Four hundred times a year, a hollow column must carry a 0.63 kg artificial hand above a round metal base and house its battery, with visitors brushing the hand sideways with 5 N. Heights count from the base's seat: the base centres the column with a disc 80 mm across and 2 mm high and holds it with four M4 screws from below, on a 90 mm circle, that reach 7 mm in; at 232 mm the hand's 53 mm collar rests on the rim, its 47 mm spigot reaching 11.5 mm down, with four radial M3 screws at 224 mm, above the base's, and a 2 mm key pin at 229 mm, at the front, that reaches 24.8 mm from the axis. On the rear, midway between two base screws, come a rocker switch (cut-out 19.2 x 12.9 mm) at 26 mm, USB-C plugs with 12.35 x 6.5 mm grips at 10.2 and 215.8 mm, and a charging lamp beside the lower one.

The loads are small; the shape has to be hollow, smooth and cheap to repeat. At 400 a year a mould pays for a piece this large, so it is ABS, injection moulded and painted.

The column narrows all the way up, from about 102 mm at the foot to 53 mm at the collar. One long core therefore draws out through the foot. The wall is 2.85 mm, and the drum at the foot gets 1 degree of draft.

All the rear openings face the same way, so one slide forms them. The lower ones lie between two of the four screw bosses, which are 9.6 mm across and take melted-in M4 inserts.

The mouth is 47.3 mm, 0.15 mm clear of the spigot all round, with a 0.6 mm lead-in. A notch in it takes the key pin, so the hand goes in one way only. The four 3.4 mm holes for the wrist screws are drilled afterwards in a jig. Four vee recesses, each over a flat, shape the foot.

CAD program (FreeCAD, mm):

```python
"""Column."""

import math
import FreeCAD as App
import Part
from FreeCAD import Vector

COLUMN_H, COLUMN_WALL, DRUM_R, DRUM_H = 232, 2.85, 50, 52
DRAFT = 1  # moulded walls taper to leave their mould
SHUT_OFF = 4  # their lean where the mould's steel shuts on steel
FLARE = [(DRUM_R, DRUM_H), (42, 65), (38.3, 74.5), (34.2, 91), (30.3, 117), (28.3, 142), (27.3, 172), (26.8, 206), (26.5, COLUMN_H)]  # radius, height
NOTCH_W, NOTCH_R, NOTCH_Z, FLAT_R = 18, 42, 43, 49.3  # four vee recesses in the foot, each over a flat
COLUMN_SCREW_R = 45
COLUMN_BOSS_D = 9.6
REAR, SWITCH_Z, SWITCH_R = 135, 26, 48.8  # bearing of the switch and of both ports
INLET_Z = 10.2
LAMP_X, LAMP_Z, LAMP_WINDOW = -8, 9.2, (7, 2.4)  # the charging lamp shines through a notch beside the plug
RING_R, RING_H = 26.5, 2
SPIGOT_BORE = 18.5
WRIST_SCREW_Z, WRIST_SCREW_SEAT = -10, 26.6
WRIST_KEY = (-45, 24.8, -5)  # bearing, tip and height of the pin that lets the hand into the column one way only; this height, WRIST_SCREW_Z and PORT_Z count from the top of the hand's collar, 2 mm above the rim
PORT_WINDOW, PORT_Z = (13.5, 7.6), -18.2  # passes the 12.35 x 6.5 grip of a USB-C plug
PIN_D = 2
Z_AXIS = Vector(0, 0, 1)


def turn(angle):
    return App.Placement(Vector(0, 0, 0), App.Rotation(Z_AXIS, angle))


def shift(x, y, z):
    return App.Placement(Vector(x, y, z), App.Rotation())


def placed(shape, place):
    return shape.transformed(place.toMatrix())


def four(shape):
    """The shape and its three copies around the column."""
    return [placed(shape, turn(90 * k)) for k in range(4)]


def radial(angle, radius, z):
    """A place on a round wall, with z pointing outward and x level."""
    return turn(angle) * App.Placement(Vector(radius, 0, z), App.Rotation(Vector(1, 1, 1), 120))


def rod(place, d, start, end):
    return placed(Part.makeCylinder(d / 2, end - start, Vector(0, 0, start)), place)


def cone(place, d, depth):
    """A 90 degree countersink or lead-in, d across at the place and narrowing below it."""
    return placed(Part.makeCone(d / 2 - depth, d / 2, depth, Vector(0, 0, -depth)), place)


def drafted(height, draft=DRAFT):
    return height * math.tan(math.radians(draft))


def loft(outline, end_outline, height):
    """A block with leaning walls between two outlines drawn at z = 0."""
    return Part.makeLoft([outline, end_outline.translated(Vector(0, 0, height))], True, True)


def joined(arcs):
    """A closed outline of arcs with straight lines between them."""
    edges = []
    for arc, following in zip(arcs, arcs[1:] + arcs[:1]):
        start = arc.valueAt(arc.LastParameter)
        end = following.valueAt(following.FirstParameter)
        edges += [arc, Part.makeLine(start, end)]
    return Part.Wire(edges)


def rounded_rectangle(w, h, r):
    x, y = w / 2 - r, h / 2 - r
    centres = [(x, y), (-x, y), (-x, -y), (x, -y)]
    return joined([Part.makeCircle(r, Vector(cx, cy, 0), Z_AXIS, 90 * k, 90 * k + 90) for k, (cx, cy) in enumerate(centres)])


def slot(w, h):
    r = h / 2
    x = w / 2 - r
    return joined([Part.makeCircle(r, Vector(x, 0, 0), Z_AXIS, -90, 90), Part.makeCircle(r, Vector(-x, 0, 0), Z_AXIS, 90, 270)])


def port(length):
    """A USB-C window that widens outward."""
    w, h = PORT_WINDOW
    grow = drafted(length)
    return loft(rounded_rectangle(w, h, 2.5), rounded_rectangle(w + 2 * grow, h + 2 * grow, 2.5 + grow), length)


def column_section(wall):
    """Half section of the column, or of the room inside it."""
    flare = [Vector(r - wall, 0, z - wall * 0.3 * (z < 80)) for r, z in FLARE]
    ends = [flare[-1], Vector(0, 0, COLUMN_H), Vector(0, 0, 0), Vector(DRUM_R + drafted(DRUM_H) - wall, 0, 0), flare[0]]
    curve = Part.BSplineCurve()
    curve.interpolate(flare)
    return Part.Face(Part.Wire([curve.toShape()] + [Part.makeLine(a, b) for a, b in zip(ends, ends[1:])]))


def vee(tip, reach, half):
    return Part.makePolygon([Vector(tip, 0, 0), Vector(tip + reach, -half, 0), Vector(tip + reach, half, 0), Vector(tip, 0, 0)])


def column_body(wall):
    tip, reach = NOTCH_R - wall * 1.25, 16
    half = reach * NOTCH_W / 2 / (DRUM_R - 1 - NOTCH_R)
    body = column_section(wall).revolve(Vector(0, 0, 0), Z_AXIS, 360)

    grow = drafted(40)
    back = grow * math.hypot(reach, half) / half
    top_reach = reach + back + grow
    notch = loft(vee(tip, reach, half), vee(tip - back, top_reach, top_reach * half / reach), 40)
    body = body.cut(four(placed(notch, shift(0, 0, NOTCH_Z - wall))))

    flat = Part.makeBox(5, 2 * NOTCH_W, 2 * DRUM_H, Vector(0, -NOTCH_W, -DRUM_H))
    lean = App.Placement(Vector(FLAT_R - wall, 0, NOTCH_Z - wall), App.Rotation(Vector(0, 1, 0), -DRAFT))
    return body.cut(four(placed(flat, lean)))


def column_room():
    """What the mould's core forms: the hollow, less four cored bosses for the M4 inserts."""
    height = NOTCH_Z - COLUMN_WALL
    foot = Vector(COLUMN_SCREW_R, 0, 0)
    boss = Part.makeCone(COLUMN_BOSS_D / 2, COLUMN_BOSS_D / 2 + 0.4, height, foot)
    core = Part.makeCylinder(5 / 2, 9, foot).fuse(
        Part.makeCone(5 / 2, 5 / 2 - drafted(height - 9), height - 9, foot + Vector(0, 0, 9))
    )
    return column_body(COLUMN_WALL).cut(four(boss)).multiFuse(four(core))


def column_openings():  # formed by the mould's slide
    switch = radial(REAR, SWITCH_R, SWITCH_Z)
    recess = Part.Face(rounded_rectangle(23, 17, 1)).extrude(Vector(0, 0, 40))
    cut_out = Part.makeBox(19.2, 12.9, 6, Vector(-19.2 / 2, -12.9 / 2, -6))  # 19.2 x 12.9 rocker switch cut-out

    w, h = LAMP_WINDOW
    grow = drafted(40)
    lamp = loft(slot(w, h), slot(w + 2 * grow, h + 2 * grow), 40)

    return placed(recess, switch).multiFuse([
        placed(cut_out, switch),
        placed(port(70), radial(REAR, SPIGOT_BORE, COLUMN_H + RING_H + PORT_Z)),
        placed(port(40), radial(REAR, NOTCH_R, INLET_Z)),
        placed(lamp, radial(REAR, NOTCH_R, LAMP_Z) * shift(LAMP_X + 1.5, 0, 0)),
    ]).removeSplitter()


COLUMN_HOLES = [radial(90 * k, WRIST_SCREW_SEAT, COLUMN_H + RING_H + WRIST_SCREW_Z) for k in range(4)]


def column_mouth():
    """The lead-in for the wrist's spigot, and the notch for its key pin."""
    angle, tip, z = WRIST_KEY
    lead_in = cone(shift(0, 0, COLUMN_H), 2 * (RING_R - COLUMN_WALL) + 1.2, 1)

    def outline(inset):
        x1, x2, y = -3 + inset, -inset, (PIN_D + 0.7) / 2 - inset
        return Part.makePolygon([Vector(x1, -y, 0), Vector(x2, -y, 0), Vector(x2, y, 0), Vector(x1, y, 0), Vector(x1, -y, 0)])

    height = z + RING_H - PIN_D
    key = loft(outline(0), outline(drafted(abs(height), SHUT_OFF)), height)
    return lead_in.fuse(placed(key, turn(angle) * shift(tip + 0.5, 0, COLUMN_H))).removeSplitter()


column = column_body(0)
for tool in [column_room(), column_mouth(), column_openings(), *(rod(place, 3.4, -4, 1) for place in COLUMN_HOLES)]:
    column = column.cut(tool)

result = column.removeSplitter()
Part.show(result)
```
